Under a robot vacuum, a frame must keep the brush roller in its tunnel and come off by hand, so that hair can be cut away. 60,000 a year.

Datum: roller axis, with x along it from the robot's centre line, y rearward, z up; the floor is at z -20.
- Roller: 40 mm in diameter over soft TPE vanes, x -88 to 76; its vanes end 2 mm short of each end. Its hard parts are at most 24 mm across.
- Tunnel: its foot lies at z -13, x -92 to 77. A belt drive continues to x 91 and needs cover; its square shaft end sits in the roller's end at x 76 and carries it.
- The roller's idle bearing cap has a flat foot at z -13, x -92.5 to -89.6, which the frame must hold up.
- Tunnel flange: z -3 to -0.8, with four windows of 10.6 x 2.3 mm, centred at x ±40, y ±24.7.
- A rubber lip, 160 x 7 mm, is bonded underneath from y 18 to 25.
- Opening in the robot's floor: 186.8 x 54 mm, centred on the datum.

It scrapes over sills.

The roller is held at its ends. The bar at the idle end lies under the bearing cap and holds it up; the drive's square carries the other end. The opening alone would not retain it, since the vanes fold and the 24 mm hard parts pass. At the frame's height the 40 mm roller is about 30.4 mm wide, so a 32.4 mm slot lets it touch the floor with 1 mm to spare each side.

I mould a 183 x 52.6 mm plate, 2.4 mm thick, in ABS. It covers the drive and leaves a rear bar 10 mm wide for the lip. The front underside is bevelled, 1.8 mm over 6 mm, to ride onto sills.

Four tabs, 10 mm wide and 1.3 mm thick, pass through the flange. Their barbs must bend 0.6 mm to clear the windows. Over a free length of 12.7 mm the strain is 1.5 x 1.3 x 0.6 / 12.7² = 0.7 %, which ABS takes repeatedly. The barbs slope both ways, so a straight pull frees them. Two slides form them in the mould.

CAD program (build123d, mm):

```python
"""Roller guard."""

from build123d import *

DRAFT = 0.6
WALL = 2.2
SIDES = (1, -1)
Z_FLOOR = 13
FLOOR_T = 3
Z_BASE = Z_FLOOR + FLOOR_T
ROLLER_D = 40
ROLLER_L = 164
X_ROLLER = -6
ROLLER_SINK = 1
Z_ROLLER = ROLLER_D / 2
X_TUNNEL = -92
TUNNEL_SKIRT = -13
GUARD_CLIPS, GUARD_T, GUARD_HALF = (40, -40), 2.4, 26.3


def rect(x0, x1, y0, y1, r=0.0):
    with BuildSketch() as sketch:
        with Locations(((x0 + x1) / 2, (y0 + y1) / 2)):
            RectangleRounded(abs(x1 - x0), abs(y1 - y0), r) if r else Rectangle(abs(x1 - x0), abs(y1 - y0))
    return sketch.sketch


def panel(w, h, r=0.0, at=((0, 0),), angle=0.0):
    with BuildSketch() as sketch:
        with Locations(*at):
            RectangleRounded(w, h, r, rotation=angle) if r else Rectangle(w, h, rotation=angle)
    return sketch.sketch


def outline(points, r=0.0, grow=0.0):
    with BuildSketch() as sketch:
        with BuildLine():
            Polyline(*points, close=True)
        make_face()
        if grow:
            offset(amount=grow, kind=Kind.INTERSECTION)
        if r:
            fillet(sketch.vertices(), r)
    return sketch.sketch


def pad(sketch, z0, z1, draft=DRAFT, on=Plane.XY, mode=Mode.ADD):
    """Extrudes the sketch from z0 to z1, narrowing by the draft on the way."""
    solids = extrude(sketch, abs(z1 - z0), taper=draft, mode=Mode.PRIVATE).solids()
    add([on.offset(z0).location * (solid if solid.center().Z * (z1 - z0) > 0 else solid.mirror(Plane.XY)) for solid in solids], mode=mode)


def pocket(sketch, z0, z1, draft=DRAFT, on=Plane.XY):
    pad(sketch, z0, z1, draft, on, Mode.SUBTRACT)


def keep(sketch, z0, z1, draft=0.0, on=Plane.XY):
    pad(sketch, z0, z1, draft, on, Mode.INTERSECT)


ALONG_X = Plane.YZ
X_ROLLER_ENDS = (X_ROLLER - ROLLER_L / 2, X_ROLLER + ROLLER_L / 2)
Z_FLANGE = Z_BASE + ROLLER_SINK - Z_ROLLER
CLIP_Y, CLIP_W, CLIP_T = 24.4, 10, 1.3

top, catch = TUNNEL_SKIRT, Z_FLANGE + WALL + 0.05
with BuildPart() as part:
    pad(rect(X_TUNNEL, -X_TUNNEL - 1, -GUARD_HALF, GUARD_HALF, 2), top, top - GUARD_T, 0)
    pocket(outline([(-GUARD_HALF, top - 0.6), (-GUARD_HALF, top - GUARD_T), (6 - GUARD_HALF, top - GUARD_T)]), -100, 100, 0, ALONG_X)
    pocket(rect(*X_ROLLER_ENDS, -16.2, 16.2, 1), top, top - GUARD_T, 0)
    # Four tabs click through the housing's flange; their barbs slope both ways, so that a hand pulls the guard off
    for side in SIDES:
        hook = [(CLIP_Y - 0.15, top), (CLIP_Y + CLIP_T + 0.1, top), (CLIP_Y + CLIP_T, catch - 0.15), (CLIP_Y + CLIP_T + 0.75, catch + 0.5),
                (CLIP_Y + CLIP_T + 0.75, catch + 0.9), (CLIP_Y + 0.9, catch + 3.4), (CLIP_Y, catch + 3.4)]
        for x in GUARD_CLIPS:
            with BuildPart():
                pad(outline([(side * y, z) for y, z in hook]), x - CLIP_W, x + CLIP_W, 0, ALONG_X)
                keep(panel(CLIP_W, 80, 0, [(x, 0)]), top, catch + 4, DRAFT)

result = part.part
```
